Glass bottles, plastic boxes and metal parts, sometimes damp or oily, are picked up between two gripper fingers, and each finger needs a soft face that doesn't let them slip. The finger offers a flat seat 24 mm wide and 19 mm high, with a ledge above it and the fingertip below. The gripper presses with 25 N on each side, and the heaviest piece is 1 kg, hanging straight down. At two per robot that makes 6,000 a year, and users replace them when worn.

Two faces at 25 N must hold 9.8 N, so the friction has to be at least 9.8/50 = 0.2. Rubber gives that with room to spare on dry pieces, and NBR stands oil. But on a smooth, oily piece the friction can fall to about 0.1, even with grooves, and the two faces then hold only 2 x 25 x 0.1 = 5 N: a 1 kg bottle would slip out. So the gripper's designer is asked for one that presses with 100 N on each side, which is 9.8/(2 x 0.1) = 49 N, doubled for the arm's starts and stops, and that can be set lower for thin plastic boxes. With the same motor it needs four times the gear ratio, and its jaws then close at a quarter of the speed. The finger's seat and the pad stay the same.

The pad is 18.5 by 23 mm, half a millimetre short of the seat in height and one in width, so it never hangs over an edge that could peel it. At 2 mm thick it evens out small errors in a piece's shape. The grooves leave 425 - 5 x 23 x 1 = 310 mm² of face, so on a flat piece the pressure is only 25/310 = 0.08 MPa. With 100 N it rises to 100/310 = 0.32 MPa, which NBR still bears easily.

Five half-round grooves, 0.5 mm deep, run across the gripping face. They lie square to the way a piece would slide, and give water and oil somewhere to go.

The back is plain, for bonding. It is also where the mould parts, so the pad is compression moulded in a simple open cavity and the flash stays off the gripping face.

The model, in CadQuery:

```python
"""Finger pad. Ribbed across its gripping face.

Drawn lying flat: the gripping face is underneath at z = 0, the plain back is on top, and x runs along the seat's height.
"""

import cadquery as cq

FINGER_W = 24
FINGER_LEDGE = -112
FINGER_END = -131
PAD_T = 2
PAD_L, PAD_W, PAD_RIBS, PAD_GROOVE_R = FINGER_LEDGE - FINGER_END - 0.5, FINGER_W - 1, 6, 0.5

pad = (
    cq.Workplane("XY")
    .rect(PAD_L, PAD_W)
    .extrude(PAD_T)
    .edges("|Z")
    .fillet(1)
)
grooves = (
    cq.Workplane("XZ")
    .rarray(PAD_L / PAD_RIBS, 1, PAD_RIBS - 1, 1)
    .circle(PAD_GROOVE_R)
    .extrude(PAD_W / 2, both=True)
)

result = pad.cut(grooves)
```
